This is the lower, reacting half of a vibrating bowl drive. It needs at least 0.04 kg m² about the vertical axis, so that the bowl moves and the bench doesn't.

Datum: axis and underside; angles counter-clockwise.
- Three rubber mounts, 25 mm across, M6 thread on top: radius 78 at 52°, 172°, 292°; tops at z 11.
- Upper face at z 49. It takes an electromagnet (M6 threads at x ±22) and three spring feet at 352°, 112°, 232°, each with M5 screws 52.5 and 71.5 out along that angle and 11.6 across, on its counter-clockwise side.
- A 1 mm shell, 192 mm inside, stands on it from z 27; M4 screws at z 43, 42°, 162°, 282°.
- The magnet's lead leaves at 200°, z 36, by an M12 gland; an earth screw is needed.

Studs with 16 mm washers stand at radius 112. The magnet drives with 5.8 N m at 100 Hz. That is resonance: the bowl, of 0.044 kg m², swings 0.25° each way, and the springs pull on their three feet with 76 N m in all. Five a year.

Inertia in little room calls for a dense, full disc. The studs allow a radius of 104 mm; 97 mm is used. In cast iron the disc weighs 10 kg and has about 0.046 kg m². The same disc in aluminium would have 0.017.

It is turned to 194 mm across and 49 mm high. Above z 27 it steps in to 191.9 mm, which leaves a shoulder and a close seat for the shell, flush outside.

Three pockets, 30 mm wide and 11 mm deep, let the mounts sink in and keep the drive low. M6 screws reach them, and the magnet, through plain holes. The springs' M5 threads are 10 mm deep. A slot 14 mm wide and 22 mm deep leads the cable down to the gland's hole, which breaks into it. An M4 thread on top takes the earth lead.

The model, in CadQuery:

```python
"""Counter mass."""

from math import cos, radians, sin
import cadquery as cq

PITCH = {3: 0.5, 4: 0.7, 5: 0.8, 6: 1, 8: 1.25, 12: 1.5}  # M12 is the glands' fine thread
CLEARANCE = {3: 3.4, 4: 4.5, 5: 5.5, 6: 6.6, 8: 9}
MOUNT_SINK = 11
MOUNT_POCKET = 30
MASS_D = 194
MASS_RIM = 27
MASS_H = 49
COVER_T = 1
COVER_R = MASS_D / 2 - COVER_T
MASS_SEAT, LEAD_SLOT, LEAD_SLOT_ENDS, LEAD_Z, MASS_EARTH = 2 * COVER_R - 0.1, 14, (46, 78), 36, (52, 176)
COVER_SCREWS = (282, 42, 162)
COVER_SCREW_Z = 43
LEAD_ANGLE = 200
MOUNT_R, MOUNT_ANGLES = 78, (292, 52, 172)
PACK_R = 62
PACK_ANGLES = (352, 112, 232)
LEAN = 15
LEAF_T = 2
LEAF_GAP = 0.5  # a spacer under each clamp keeps the two leaves from rubbing on each other
PACK_FACE = LEAF_T + LEAF_GAP / 2
CARRIER_Z = 144
PACK_HALF = (CARRIER_Z - MASS_H) / 2
BLOCK_SCREWS = [(-9.5, 22), (9.5, 22)]
BLOCK_Y = (PACK_FACE - PACK_HALF * sin(radians(LEAN))) / cos(radians(LEAN))
MAGNET_SCREWS = [(-22, 0), (22, 0)]


def polar(r, angle):
    return (r * cos(radians(angle)), r * sin(radians(angle)))


def tapped(body, plane, points, d, depth):
    """Blind threads; the core hole runs three pitches further."""
    core = round(d - PITCH[d] + 0.01, 1)
    return (
        body.copyWorkplane(cq.Workplane(plane))
        .pushPoints(points)
        .cboreHole(core, d, depth, depth + 3 * PITCH[d])
    )


def radial(r, angle, z):
    """The plane at radius r that faces away from the z axis."""
    return cq.Plane(origin=(*polar(r, angle), z), xDir=(0, 0, 1), normal=(*polar(1, angle), 0))


MOUNTS = [polar(MOUNT_R, a) for a in MOUNT_ANGLES]
BLOCK_HOLES = [
    (cq.Location((0, 0, 0), (0, 0, 1), a) * cq.Location((PACK_R + x, BLOCK_Y + y, 0))).toTuple()[0][:2]
    for a in PACK_ANGLES
    for x, y in BLOCK_SCREWS
]
BOTTOM = cq.Plane.XY()
TOP = cq.Plane.XY(origin=(0, 0, MASS_H))

r, step, c = MASS_D / 2, MASS_SEAT / 2, 1
mass = (
    cq.Workplane("XZ")
    .polyline([
        (0, 0), (r - c, 0), (r, c), (r, MASS_RIM),
        (step, MASS_RIM), (step, MASS_H - c), (step - c, MASS_H), (0, MASS_H),
    ])
    .close()
    .revolve(360, (0, 0, 0), (0, 1, 0))
)

# way out for the coil's lead
mass = (
    mass.copyWorkplane(cq.Workplane(TOP))
    .pushPoints([polar(sum(LEAD_SLOT_ENDS) / 2, LEAD_ANGLE)])
    .slot2D(LEAD_SLOT_ENDS[1] - LEAD_SLOT_ENDS[0] + LEAD_SLOT, LEAD_SLOT, LEAD_ANGLE)
    .cutBlind(MASS_RIM - MASS_H)
)
mass = tapped(mass, radial(MASS_SEAT / 2, LEAD_ANGLE, LEAD_Z), [(0, 0)], 12, 9)  # for its gland
mass = tapped(mass, TOP, [polar(*MASS_EARTH)], 4, 9)

mass = (
    mass.copyWorkplane(cq.Workplane(BOTTOM))
    .pushPoints(MOUNTS + MAGNET_SCREWS)
    .circle(CLEARANCE[6] / 2)
    .cutBlind(MASS_H)
)
mass = (
    mass.copyWorkplane(cq.Workplane(BOTTOM))
    .pushPoints(MOUNTS)
    .circle(MOUNT_POCKET / 2)
    .cutBlind(MOUNT_SINK)
)

mass = tapped(mass, TOP, BLOCK_HOLES, 5, 10)
for angle in COVER_SCREWS:
    mass = tapped(mass, radial(COVER_R, angle, COVER_SCREW_Z), [(0, 0)], 4, 8)

result = mass
```
